Each cleaning roller of a floor robot is pushed endwise onto its drive by hand, and this part passes the torque. It sits on an 8 mm spindle with one flat 2.5 mm from the axis, against an 11 mm collar; the flat starts 1 mm from the collar, and a clip holds the part 8 mm from it. The roller is a tube of 32 mm outside and 28 mm inside, with four inner ribs 3 mm wide that reach in to a radius of 9.5 mm; its end stands 2.25 mm from the collar. It runs wet at 0.85 N m, and a jam can bring 3.3 N m until the motor's driver cuts out. Yearly need: 4,500.

The roller's own ribs can do the driving, so I give the part a ring with four slots of 3.3 mm that slide over them. There is 0.15 mm on each side of a rib, enough to find by feel. The ring's tip is chamfered to lead into the bore. In a jam the ribs press with only about 5 MPa.

Slots, flatted bore and flange all lie along one axis, so the part comes from a simple two-part mould in glass-filled nylon, with no machining. A 34 mm flange, 2 mm thick, covers the tube's end, and a 13.5 mm hub carries the bore. The last 1 mm of bore toward the collar is round, because the spindle has no flat there.

The flat is the weak spot. Over 7 mm of length it sees about 37 MPa at its edge in normal running, but near 145 MPa in a full jam. That is more than this nylon should carry for long, so the driver's cut-out has to be quick, and a jam test must prove it.

The model, in CadQuery:

```python
"""Roller dog. Four castellations that take the ribs of the roller's core; z = 0 lies on the spindle's collar."""

import math
import cadquery as cq

CORE_D = 32
SPINDLE_D = 8
SPINDLE_FLAT = 2.5
DOG_L = 8


def flatted(d, flat, start, end):
    """A round with one flat on its +y side."""
    half = math.sqrt(d * d / 4 - flat * flat)
    return (
        cq.Workplane("XY", origin=(0, 0, start))
        .moveTo(-half, flat)
        .threePointArc((0, -d / 2), (half, flat))
        .close()
        .extrude(end - start)
    )


bore = CORE_D / 2 - 2
dog = (
    cq.Workplane("XZ")
    .polyline([(bore - 2.6, -2), (bore - 0.1, -2), (bore - 0.2, 1 - DOG_L), (bore - 0.9, -DOG_L), (bore - 2.45, -DOG_L)])
    .close()
    .revolve(360, (0, 0, 0), (0, 1, 0))
)
for w, h in ((3.3, 40), (40, 3.3)):
    dog = dog.cut(cq.Workplane("XY", origin=(0, 0, -2)).rect(w, h).extrude(-10, taper=-0.7))

flange = cq.Workplane("XY", origin=(0, 0, -2)).circle(CORE_D / 2 + 1).extrude(2)
hub = cq.Workplane("XY", origin=(0, 0, -2)).circle(13.5 / 2).extrude(2 - DOG_L, taper=1)
dog = dog.union(flange).union(hub)

dog = dog.cut(flatted(SPINDLE_D + 0.16, SPINDLE_FLAT + 0.08, -DOG_L, -1))
dog = dog.cut(cq.Workplane("XY", origin=(0, 0, -1)).circle((SPINDLE_D + 0.16) / 2).extrude(1))

result = dog
```
